The rear of a foundry robot's base has an opening 204 mm wide and 38 mm high, centred in a flat face 248 x 64 mm, and we need the panel that closes it to IP65 on a 1 mm rubber gasket and carries every connection to the cabinet. From outside it takes a heavy-duty power connector (82 x 35 mm window, flange 113 x 43 mm, M4 threads at 103 x 32 mm), a round data socket (20 mm hole, 26 mm square flange, M3 threads at 20 x 20 mm), an air regulator with an M10 x 1 thread and a 24 mm body, and an M6 earth lug. A second M6 lug goes inside, where two M5 spacers, 92 mm to either side of the opening's centre, also hold the frame that takes the cables' pull. We build 300 a year.

The panel must hold a gasket down all round, carry threads and take cable pull, so it is a flat plate, 240 x 62 x 6 mm. Aluminium 5052 sheet resists the damp. A laser cuts the outline and the connector window, and the threads are tapped afterwards. At 6 mm thick, the M4 threads get one and a half diameters, and no nuts are needed inside.

Twelve M4 screws hold it, never more than 46 mm apart, so that the plate presses the gasket between them too. They lie outside the opening, in the 12 mm strip above and below it and the 18 mm strip at each end. The tapped holes lie inside the gasket and go right through the plate, so their screws, the spacers and the regulator are set with thread locker, which seals the threads.

The connectors stand in one row. The large one is centred 38 mm to one side, the data socket 34 mm to the other and the regulator at 60 mm, which leaves 2.5 and 1 mm between their bodies. The two earth threads are at 80 mm, 11 mm above and below the middle, so each lug has its own screw.

The model, in CadQuery:

```python
"""Connector plate."""

import cadquery as cq

CLEARANCE = {3: 3.4, 4: 4.5, 5: 5.5, 6: 6.6, 8: 9, 10: 11}


def corners(u, v):
    return (u, v), (-u, v), (-u, -v), (u, -v)


PANEL_WIDTH, PANEL_HIGH, PANEL_THICK = 240, 62, 6
X30_AT, X30_WINDOW, X31_AT, X31_HOLE = (-38, 0), (82, 35), (34, 0), 20  # windows for Han 16B and M23 sockets
AIR_AT, EARTH_AT = (60, 0), (80, 11)
SPACER_STUDS = [(92, 0), (-92, 0)]
PANEL_SCREWS = [*corners(112, 18), *corners(67, 25.5), *corners(22, 25.5)]  # close enough to press the gasket all round
X30_SCREWS = [(X30_AT[0] + u, X30_AT[1] + v) for u, v in corners(51.5, 16)]
X31_SCREWS = [(X31_AT[0] + u, X31_AT[1] + v) for u, v in corners(10, 10)]
PANEL_EARTHS = [EARTH_AT, (EARTH_AT[0], -EARTH_AT[1])]  # for the cabinet's lead, and for the robot's
PLUG_THREAD = 10

window = (
    cq.Workplane("XY")
    .center(*X30_AT)
    .rect(*X30_WINDOW)
    .extrude(PANEL_THICK)
    .edges("|Z")
    .fillet(3)
)

plate = (
    cq.Workplane("XY")
    .rect(PANEL_WIDTH, PANEL_HIGH)
    .extrude(PANEL_THICK)
    .edges("|Z")
    .fillet(4)
    .cut(window)
    .faces(">Z")
    .workplane(origin=(0, 0, 0))
    .pushPoints(PANEL_SCREWS)
    .hole(CLEARANCE[4])
    .pushPoints([X31_AT])
    .hole(X31_HOLE)
    .pushPoints([AIR_AT])
    .hole(PLUG_THREAD)
)

# The tapped holes go through the plate.
for size, points in ((4, X30_SCREWS), (3, X31_SCREWS), (5, SPACER_STUDS), (6, PANEL_EARTHS)):
    plate = plate.pushPoints(points).hole(size)

result = plate
```
